Each finger of a robot gripper hangs in a rocking lever, 300 of which are needed a year. Datum: pivot axis, x outward, z up, finger seat level; y is across, middle at 0, plus to the right.
- Pivot: 3 × 20 mm pin, tight here. It runs in two eyes of 3.5 mm radius, 10.6 mm apart, in a fork 21.6 mm wide. At assembly the fork comes up from below, with the lever tilted 17.5°, outer side up.
- Link pin at x 14.7, z 5.2: 3 × 20 mm, turning here. The link is 14 mm wide at this pin and 18 mm wide between 4.6 and 15.3 mm from it, reaches 3.4 mm from its centre line, and arrives from 78 to 170° above outward. It pushes with 107 N. Its 18 mm part starts at 4.6 mm only along the upper, outer edge, and slants back to 7.4 mm at the centre line and 9 mm at 1.5 mm below it.
- Finger: flat root, 35 × 24.8 mm, middle at x 19.7, z -8.8. On it stands a key 21 mm long, 10.5 × 5.6 mm with round edges, top 5.9 mm above the root, on a 6.5 mm neck; middle at x 13.25. Its right end has a head 15 mm wide and 2 mm long, middle at x 11. The key's top 2.2 mm is a springy tongue. Its left end is a barb, flush with the key's top, in front of a notch 1 mm deep and 2.6 mm long. Below the tongue the key stops 1.6 mm short of that end.
- The finger must change from the right without rocking or fitting backwards.

Slot, notch and both pin holes all run across the part, so it is sintered on its side in PA12. That keeps the slot true, and the pin holes are reamed afterwards.

The body is 21 mm wide, 0.3 mm a side inside the fork, with a 10 mm tongue on the pivot. A 14.6 mm notch, cut for directions from 76 to 173°, clears the link's 14 mm end; its 18 mm part passes over the cheeks with about 0.5 mm to spare. The link pin stops 1 mm short of the far face, so its shorter bearing is 2.2 mm: 53.5 / (2.2 × 3) = 8 MPa.

The key's slot has play all round except at its two lower flanks. Two pads on the sole, 1 mm wide and 0.05 mm tight, draw the key down onto those flanks and stop it rocking. The head seats in a recess on the right.

On the left a 1.3 mm leaf shuts the slot against a reversed finger. The barb locks behind a ledge, and a blade through the leaf's 11 × 4.5 mm window frees it.

The part in build123d (millimetres):

```python
"""Holder. From its pivot, with the finger's seat level."""

import math
from build123d import *

LEAD = 0.4  # lead-in chamfers
SIDE_PLAY = 0.3  # beside each hinge tongue
SEAT_PLAY = 0.2  # a side, round the finger's key
PAST = 5  # how far a cut runs past the work
LEVER = (14.7, 5.2)  # the link's pin on the holder, from the pivot
LINK_L = 18
SPREAD = 17.5  # the fingers' lean when open
PIN_L = 20
PIN_PRESS, PIN_RUN = 2.95, 3.08  # the seat in a hinge's tongue and the running holes in its fork, as the nylon closes behind reamers of 2.97 and 3.1
DRIFT_HOLE = 1.6
DRILL_POINT = 118
TONGUE_W = 14
PIVOT_W = 10
PIVOT_EYE_R = 3.2
FORK_EYE_R = 3.5
LINK_BACK = 3.4
HOLDER_W, HOLDER_CROWN = 21, 1.3
SEAT = (19.7, -8.8)  # middle of the finger's root
HOLDER_HEEL, HOLDER_BACK, PIVOT_ROOT = 1.9, 26.6, (6, 2.4)
HOLDER_RIDGE = ((HOLDER_BACK, 2.5), (18.1, 9.1), (14.2, 9.1), (9.8, 4), (HOLDER_HEEL, 0.8))
RIDGE_R, HOLLOW_R = 2, 6
LEAF, SLIT = 1.3, 1
SLIT_FROM, SLIT_KNEE = 6, (18, -1)
LEAF_WINDOW, LEAF_BAR = (11, 4.5), 1.8
LEDGE_L, PAD_W, PAD_RAMP, PAD_CRUSH, PAD_XS = 2, 1, 3, 0.05, (3.2, 24)
LINK_SWING = (76, 173)  # the link's directions that the notch clears
KEY_END, KEY_W, KEY_HEAD_W, KEY_H, KEY_TOP, KEY_LIP = -1.2, 10.5, 15, 5.6, 5.9, 2
KEY_HEAD_T = 2
FLANK_ANGLE, FLANK_EASE = 45, 0.8  # where the slot's lips bear on the key
CATCH_H = 1


def turned(point, angle):
    """A point of a plane, turned about the origin."""
    return tuple(Vector(*point).rotate(Axis.Z, angle))[:2]


def polar(radius, angle):
    return turned((radius, 0), angle)


NOTCH_W = TONGUE_W + 2 * SIDE_PLAY
KEY_X = KEY_END - KEY_W / 2
SLIT_Y = LEAF + SLIT - HOLDER_W / 2


def revolved(*corners):
    """A ring or shaft about z through (radius, height) corners."""
    with BuildPart() as ring:
        with BuildSketch(Plane.XZ):
            Polygon(*corners, align=None)
        revolve(axis=Axis.Z)
    return ring.part


def bore(diameter, mouth, end, lead=LEAD, blind=False):
    """The room of a hole along z, with a lead-in at each mouth."""
    r, step = diameter / 2, math.copysign(lead, end - mouth)
    far = [(r, end)] if blind else [(r, end - step), (r + lead, end)]
    return revolved((0, mouth), (r + lead, mouth), (r, mouth + step), *far, (0, end))


def cross_bore(diameter, x, z, mouth, end, lead=LEAD, blind=False):
    """The same along y."""
    return Location((x, 0, z), (-90, 0, 0)) * bore(diameter, mouth, end, lead, blind)


def fork_bore(x, z, mouth, end, out, stock):
    """The running hole of a pin along y: it ends in the drill's point, and a drift hole goes on out. stock: what the powder leaves for drill and reamer."""
    r, drift, way = (PIN_RUN - stock) / 2, DRIFT_HOLE / 2, math.copysign(1, end - mouth)
    point = end + way * (r - drift) / math.tan(math.radians(DRILL_POINT / 2))
    lead = PIN_RUN / 2 + SEAT_PLAY - r
    return Location((x, 0, z), (-90, 0, 0)) * revolved((0, mouth), (r + lead, mouth), (r, mouth + way * lead), (r, end), (drift, point), (drift, out), (0, out))


def tongue_bore(x, width, stock):
    """The seat of a pin through a tongue."""
    return cross_bore(PIN_PRESS - stock, x, 0, -width / 2, width / 2, SIDE_PLAY + stock / 2)


def key_outline(width, play=0.0):
    """The finger's key or its head, from the middle of the root."""
    with BuildSketch() as key:
        with Locations((KEY_END - width / 2, KEY_TOP - KEY_H / 2)):
            SlotOverall(width + 2 * play, KEY_H + 2 * play)
        with Locations((KEY_END - width / 2, 0)):
            Rectangle(width - 2 * KEY_LIP + 2 * play, KEY_H)
    return key.sketch


def key_slot():
    """The key's slot: it has play all round but at the two lower flanks, on which the finger hangs."""
    inward, up = polar(FLANK_EASE, FLANK_ANGLE)
    with BuildSketch() as slot:
        with Locations((KEY_X, KEY_TOP - KEY_H / 2 + up)):
            SlotOverall(KEY_W + 2 * (FLANK_EASE - inward), KEY_H + 2 * FLANK_EASE)
        with Locations((KEY_X, 0)):
            Rectangle(KEY_W - 2 * KEY_LIP + 2 * SEAT_PLAY, KEY_H)
        add(key_outline(KEY_W, SEAT_PLAY), mode=Mode.INTERSECT)
    return slot.sketch


stock = 0.0  # the finished part; for the blank to be sintered set about 0.5, so that drill and reamer have something to cut

sole, half = SEAT[1] + SEAT_PLAY, HOLDER_W / 2
with BuildPart() as holder:
    with BuildSketch(Plane.XZ) as side:
        Polygon((HOLDER_HEEL, sole), (HOLDER_BACK, sole), *HOLDER_RIDGE, align=None)
        fillet(side.vertices().group_by(Axis.Y)[-1], RIDGE_R)
        fillet(side.vertices().sort_by_distance(HOLDER_RIDGE[3])[0], HOLLOW_R)
        with Locations(polar(HOLDER_W / 2, -90 - SPREAD)):
            SlotCenterToCenter(HOLDER_W, 2 * (FORK_EYE_R + SIDE_PLAY), rotation=90 - SPREAD, mode=Mode.SUBTRACT)
    extrude(amount=half, both=True)

    # The crowned back
    with BuildSketch():
        with BuildLine():
            ThreePointArc((HOLDER_BACK - HOLDER_CROWN, -half), (HOLDER_BACK - SEAT_PLAY, 0), (HOLDER_BACK - HOLDER_CROWN, half))
            Polyline((HOLDER_BACK - HOLDER_CROWN, half), (HOLDER_BACK + PAST, half), (HOLDER_BACK + PAST, -half), (HOLDER_BACK - HOLDER_CROWN, -half))
        make_face()
    extrude(amount=HOLDER_W, both=True, mode=Mode.SUBTRACT)

    # The pivot's tongue
    with BuildSketch(Plane.XZ):
        Circle(PIVOT_EYE_R)
        Polygon((0, -PIVOT_EYE_R), (PIVOT_ROOT[0], -PIVOT_EYE_R), PIVOT_ROOT, (0, PIVOT_EYE_R), align=None)
    extrude(amount=PIVOT_W / 2, both=True)
    add(tongue_bore(0, PIVOT_W, stock), mode=Mode.SUBTRACT)

    # The link's notch; its pin goes in from the left, against the end of its hole
    with BuildSketch(Plane.XZ):
        with Locations(LEVER):
            for angle in LINK_SWING:
                with Locations(polar(LINK_L / 2, angle)):
                    SlotCenterToCenter(LINK_L, 2 * (LINK_BACK + SIDE_PLAY), rotation=angle)
            Polygon((0, 0), *[polar(LINK_L, angle) for angle in LINK_SWING], align=None)
    extrude(amount=NOTCH_W / 2, both=True, mode=Mode.SUBTRACT)
    add(fork_bore(*LEVER, -half, PIN_L - half, half, stock), mode=Mode.SUBTRACT)

    # The key's slot, and on the right a recess in which its head stops
    with BuildSketch(Plane.XZ.offset(-half)):
        with Locations(SEAT):
            add(key_slot())
    extrude(amount=HOLDER_W - LEAF, mode=Mode.SUBTRACT)
    with BuildSketch(Plane.XZ.offset(-half)):
        with Locations(SEAT):
            add(key_outline(KEY_HEAD_W, SIDE_PLAY))
    extrude(amount=KEY_HEAD_T, mode=Mode.SUBTRACT)
    with BuildSketch(Plane.XZ.offset(-half)):
        with Locations(SEAT):
            add(key_outline(KEY_HEAD_W, 2 * SIDE_PLAY))
    extrude(amount=SIDE_PLAY, taper=45, mode=Mode.SUBTRACT)

    # The ledge behind which the key's barb locks
    with Locations((SEAT[0] + KEY_X, SLIT_Y, SEAT[1] + KEY_TOP - CATCH_H + SEAT_PLAY)):
        Box(KEY_W, LEDGE_L, 2 * CATCH_H, align=(Align.CENTER, Align.MIN, Align.MIN))

    # Two narrow pads bed into a tight fit on the finger's root and draw the key onto its flanks, so that it cannot rock
    for x in PAD_XS:
        with BuildSketch(Plane.YZ.offset(x)):
            start, crest = half - KEY_HEAD_T, SEAT[1] - PAD_CRUSH
            Polygon((SLIT_Y, sole), (SLIT_Y, crest), (start - PAD_RAMP, crest), (start, sole), align=None)
        extrude(amount=PAD_W / 2, both=True)

    # The leaf shuts the slot against a finger the wrong way round; the barb springs up in the slit, and a blade in the window frees it
    with BuildSketch(Plane.XZ.offset(half - LEAF)):
        low, high, out = sole - PAST, HOLDER_RIDGE[1][1] + PAST, HOLDER_BACK + PAST
        Polygon((SLIT_FROM, low), (out, low), (out, high), (SLIT_KNEE[0], high), SLIT_KNEE, (SLIT_FROM, SLIT_KNEE[1]), align=None)
    extrude(amount=-SLIT, mode=Mode.SUBTRACT)
    with BuildSketch(Plane.XZ.offset(half)):
        with Locations((SEAT[0] + KEY_X, sole + LEAF_BAR)):
            Rectangle(*LEAF_WINDOW, align=(Align.CENTER, Align.MIN))
    extrude(amount=-LEAF, mode=Mode.SUBTRACT)

result = holder.part
```
